- Carries one end of the hinge pin on which a castor bracket swings. Two stand on each saddle plate.
- Datum: the hinge axis; distances outward from it and up.
- Saddle plate: 6 mm thick, its top 20 mm below the axis. A tongue 68 mm wide runs out to +94 mm, with 3 mm corners. A jack screw stands in it at +83 mm.
- Hinge pin: 16 mm; the bracket swings on it by 16° now and then.
- The bracket's cheeks are 70 mm apart inside; both lugs stand between them, at the tongue's edges. The bracket's top plate lies 22 mm above the axis from +61 mm outward, and swings up from there.
- Loads with the castor down: 400 N on the pin, shared by two lugs; the jack screw pulls the tongue up with 810 N. The saddle's nearest screws are at +57 mm.
- 120 a year.

The pin's load is small, so the tongue decides the shape. It hangs free beyond the saddle's screws and is pulled up at its end. As bare plate it would see 810 × 26 / 408 = 52 MPa. That is safe, but 6 mm plate on edge costs almost nothing more and makes it much stiffer. So the lug doesn't stop behind the hinge: it runs on along the tongue as a rib and tapers to a 6 mm toe at +91 mm, where the tongue's straight edge ends.

Round the pin it is an 18 mm radius with a 16.5 mm hole, easy for a pin that is drawn out for service. At 18 mm above the axis it passes under the bracket's top plate.

It is laser-cut from 6 mm S235 and welded along its 109 mm foot, on the inner side only: a bead outside would stand in the cheek's way. With its outer face level with the tongue's edge, 1 mm is left to the cheek. The piece is flat, so one shape serves both sides.

CAD program (CadQuery, mm):

```python
"""Saddle lug. It runs on along the tongue as a rib.

x runs outward from the machine's centre and y up from the floor; the hinge axis is at x = 349, y = 152.
"""

import math

import cadquery as cq

PLATE = 6
THICK_PLATE = 8
RAIL_H = 30
FRAME_Z = 88  # underside of the frame, on its castors
RAIL_TOP = FRAME_Z + RAIL_H
SADDLE_TOP = RAIL_TOP + THICK_PLATE + PLATE
TONGUE_END, TONGUE_R = 443, 3  # the saddle runs out between the cheeks to carry the jack screw
HINGE_AT = 349
HINGE_Z = 152
HINGE_R = 18
HINGE_HOLE = 16.5
SADDLE_LUG_TOE = 6

toe = TONGUE_END - TONGUE_R
crown = (
    HINGE_AT + HINGE_R * math.cos(math.radians(70)),
    HINGE_Z + HINGE_R * math.sin(math.radians(70)),
)

lug = (
    cq.Workplane("XY")
    .moveTo(HINGE_AT - HINGE_R, HINGE_Z)
    .lineTo(HINGE_AT - HINGE_R, SADDLE_TOP)
    .lineTo(toe, SADDLE_TOP)
    .lineTo(toe, SADDLE_TOP + SADDLE_LUG_TOE)
    .lineTo(*crown)
    .threePointArc((HINGE_AT, HINGE_Z + HINGE_R), (HINGE_AT - HINGE_R, HINGE_Z))
    .close()
    .extrude(PLATE)
    .faces(">Z")
    .workplane(origin=(HINGE_AT, HINGE_Z, PLATE))
    .hole(HINGE_HOLE)
)

result = lug
```
